This contact takes 35 A from a crimped 8 to 10 AWG stranded wire into a sprung socket, for 500 matings in indoor air, and may lose 0.1 W in its own metal at 105 °C. It sits in an 8.1 mm housing cavity against a step with a 4.5 mm opening; measured from that step, spring tines 1.2 mm behind it close to a 7.2 mm circle and must hold 100 N, the cavity ends 15.5 mm behind, and the socket grips a 3.60 ± 0.02 mm diameter from 4 to 10 mm ahead, with room to 14 mm. A release tube of 7.0 mm bore slides over the rear, the wire well must be at least 4.55 mm wide and 10.41 mm deep with the seated strands visible, the joint must bear 980 N from wire to pin, and 100,000 are needed a year.

Loss decides the metal: brass would give about 0.16 W, copper 0.06 W. Tellurium copper also turns cleanly, so the contact is one piece turned from bar and plated with 5 µm of silver for the wiping fingers.

A 7.9 × 1.1 mm flange fits between step and tines with 0.1 mm of play. Its small edge radii keep a 0.3 mm flat behind for the tines. The 6.7 mm barrel passes the release tube and leaves a 1.05 mm wall around a 4.6 mm bore.

The 1.5 mm inspection hole starts 10.65 mm from the mouth, so visible strands are deep enough. The bore stops at 12.3 mm plus its drill cone, which keeps 10.4 mm² of metal at the pin's root, against 10.2 mm² in the pin. At 980 N the pin sees 96 MPa.

The pin is 12.7 mm long. Its cylinder reaches 10.9 mm, past the fingers, and a full hemisphere leads it into them.

CAD program (CadQuery, mm):

```python
"""Contact pin, nose up, with Z = 0 at the barrel's mouth.

The housing's step meets the flange's front face, at Z = 13.8 (FLANGE_TOP).
"""

from math import radians, tan
import cadquery as cq

PIN_D = 3.6  # size 8 contact pin, with a hemispherical nose
PIN_L = 12.7
FLANGE_D = 7.9  # held between the housing's step and its retainer tines
FLANGE_T = 1.1
BARREL_D = 6.7  # size 8 crimp barrel
BARREL_L = 12.7
ROOT_R = 0.3  # pin to flange
NECK_R = 0.2  # barrel to flange, small to leave a flat for the tines
RIM_R = 0.1  # both edges of the flange
END_R = 0.2  # the barrel's rear edge
BORE_D = 4.6  # takes 8 to 10 AWG strands
BORE_DEPTH = 12.3  # at full diameter, past the inspection hole
DRILL_POINT = 118  # included angle of the bore's floor
MOUTH_CHAMFER = 0.3  # gathers the strands
HOLE_D = 1.5  # wire inspection hole and plating vent
HOLE_SETBACK = 1.3  # its centre behind the flange
NOSE_R = PIN_D / 2
FLANGE_TOP = BARREL_L + FLANGE_T
LENGTH = FLANGE_TOP + PIN_L
HOLE_Z = BARREL_L - HOLE_SETBACK
BORE_TIP = BORE_DEPTH + BORE_D / 2 / tan(radians(DRILL_POINT / 2))


def circle_at(diameter, z):
    """Test for the circular edge of this diameter at this height."""
    return lambda e: (
        e.geomType() == "CIRCLE"
        and abs(e.radius() - diameter / 2) < 1e-3
        and abs(e.Center().z - z) < 1e-3
    )


# Barrel, flange, pin and nose
contact = (
    cq.Workplane("XZ")
    .moveTo(0, 0)
    .lineTo(BARREL_D / 2, 0)
    .lineTo(BARREL_D / 2, BARREL_L)
    .lineTo(FLANGE_D / 2, BARREL_L)
    .lineTo(FLANGE_D / 2, FLANGE_TOP)
    .lineTo(PIN_D / 2, FLANGE_TOP)
    .lineTo(PIN_D / 2, LENGTH - NOSE_R)
    .tangentArcPoint((0, LENGTH), relative=False)
    .close()
    .revolve(360, (0, 0, 0), (0, 1, 0))
)
contact = contact.edges().filter(circle_at(BARREL_D, 0)).fillet(END_R)
contact = contact.edges().filter(circle_at(BARREL_D, BARREL_L)).fillet(NECK_R)
contact = contact.edges().filter(circle_at(FLANGE_D, BARREL_L)).fillet(RIM_R)
contact = contact.edges().filter(circle_at(FLANGE_D, FLANGE_TOP)).fillet(RIM_R)
contact = contact.edges().filter(circle_at(PIN_D, FLANGE_TOP)).fillet(ROOT_R)

# Blind wire bore with its lead-in and drill cone
bore = (
    cq.Workplane("XZ")
    .polyline([
        (0, 0), (BORE_D / 2 + MOUTH_CHAMFER, 0), (BORE_D / 2, MOUTH_CHAMFER),
        (BORE_D / 2, BORE_DEPTH), (0, BORE_TIP),
    ])
    .close()
    .revolve(360, (0, 0, 0), (0, 1, 0))
)
contact = contact.cut(bore)

# Inspection hole; the far wall stays whole
inspection_hole = (
    cq.Workplane("YZ")
    .center(0, HOLE_Z)
    .circle(HOLE_D / 2)
    .extrude(FLANGE_D / 2)
)
contact = contact.cut(inspection_hole)

result = contact
```
